A small robot's gearmotor has to drive a plastic track wheel that sits well outside the frame. Your part joins the two; 4,000 a year.

Take the motor's mounting face as zero, outward positive. The shaft is 6 mm, ends at 14.5, and has a flat, 5.4 mm across, over its last 12 mm. The frame and the motor's boss reach 1.5. The wheel's web lies from 30.0 to 34.0, with a hexagonal hole 9 mm across flats. On each side of the web, the hub has a round recess of 12.92 mm, 4 mm deep.

Peak torque is 0.19 N m, both ways, and the track can pull the wheel sideways with 7 N at 32. The wheel must sit without rocking and come off from outside with one key, leaving this part on the shaft. Indoor use.

Torque and pull are small, so the shape follows the two ends. I turn it from half-inch 6061-T6 bar: 12.7 mm fits the wheel's 12.92 recess without machining the outside.

It starts 1 mm clear of the frame. The bore is reamed to 6 mm for 13 mm, a millimetre past the shaft's tip. An M3 set screw, 6 mm from the end, bears on the flat. With its tip's edge about 1 mm off centre, 0.19 N m puts about 190 N on it, which an M3 thread holds easily.

At the other end, a shoulder meets the wheel's web, and a milled hexagon, 8.9 mm across flats, carries the torque. The hexagon is 3.6 mm long in a 4 mm web, so an M4 screw and a large washer, 12 mm wide, clamp the plastic, not the hexagon's end. A plain M4 washer is 9 mm wide and wouldn't span the hole. That clamping stops the wheel rocking. The M4 thread is 11 mm deep, and its tapping drill runs through to the bore.

The part in CadQuery (millimetres):

```python
"""Coupling. From its motor end at z = 0, which lies 2.5 mm out from the motor's mounting face, to the hexagon that drives the wheel; the set screw comes from +y."""

import math
import cadquery as cq

TRACK_X = 51  # the track's inner edge; each X counts from the robot's middle, and the motor's mounting face lies at 34.48
WHEEL_MID = 15.5  # where the wheel's two halves meet, from the track's inner edge
WEB_T = 2  # of each half; together they are the 4 mm web
WHEEL_X = TRACK_X + WHEEL_MID
COUPLING_D, COUPLING_X = 12.7, 37  # half-inch bar
COUPLING_L = WHEEL_X - WEB_T - COUPLING_X  # to its shoulder
HUB_DRAW = 0.4  # the hexagon ends short of the webs' face, so the hub screw, at 0.3 N m, clamps them on the shoulder with about 400 N
COUPLING_HEX_AF, COUPLING_HEX_L, HEX_BLANK_D, HEX_CHAMFER = 8.9, 2 * WEB_T - HUB_DRAW, 10.2, 0.6
COUPLING_BORE_L, REAM_DRILL_D, REAM_DRILL_L = 13, 5.8, 14
SET_SCREW_D = 3
SET_SCREW_AT = 6
HUB_SCREW_D = 4
HUB_SCREW_PITCH = 0.7
HUB_THREAD_L = 11
LEAD_IN, MOUTH = 0.4, 0.3  # chamfers on seats and on screws' bores
SHAFT_D = 6


def slope(degrees):
    return math.tan(math.radians(degrees))


def turned(points):
    return cq.Workplane("XZ").polyline(points).close().revolve(360, (0, 0), (0, 1))


end = COUPLING_L + COUPLING_HEX_L
blank = turned([
    (0, COUPLING_L),
    (HEX_BLANK_D / 2, COUPLING_L),
    (HEX_BLANK_D / 2, end - HEX_CHAMFER),
    (HEX_BLANK_D / 2 - HEX_CHAMFER, end),
    (0, end),
])
hexagon = (
    cq.Workplane("XY", origin=(0, 0, COUPLING_L))
    .polygon(6, COUPLING_HEX_AF / math.cos(math.radians(30)))
    .extrude(COUPLING_HEX_L)
    .intersect(blank)
)
bore = turned([
    (0, 0),
    (SHAFT_D / 2 + LEAD_IN, 0),
    (SHAFT_D / 2, LEAD_IN),
    (SHAFT_D / 2, COUPLING_BORE_L),  # H7, for the motor's 6 mm D shaft
    (REAM_DRILL_D / 2, COUPLING_BORE_L),
    (REAM_DRILL_D / 2, REAM_DRILL_L),
    (0, REAM_DRILL_L + REAM_DRILL_D / 2 * slope(31)),
])
hub_screw = turned([
    (0, 0),
    ((HUB_SCREW_D - HUB_SCREW_PITCH) / 2, 0),
    ((HUB_SCREW_D - HUB_SCREW_PITCH) / 2, end - HUB_THREAD_L),
    (HUB_SCREW_D / 2, end - HUB_THREAD_L),
    (HUB_SCREW_D / 2, end - MOUTH),
    (HUB_SCREW_D / 2 + MOUTH, end),
    (0, end),
])
set_screw = cq.Workplane("XZ", origin=(0, 0, SET_SCREW_AT)).circle(SET_SCREW_D / 2).extrude(-COUPLING_D)

coupling = (
    cq.Workplane("XY")
    .circle(COUPLING_D / 2)
    .extrude(COUPLING_L)
    .edges("%CIRCLE")
    .chamfer(LEAD_IN)
    .union(hexagon)
    .cut(bore)
    .cut(hub_screw)
    .cut(set_screw)
)

result = coupling
```
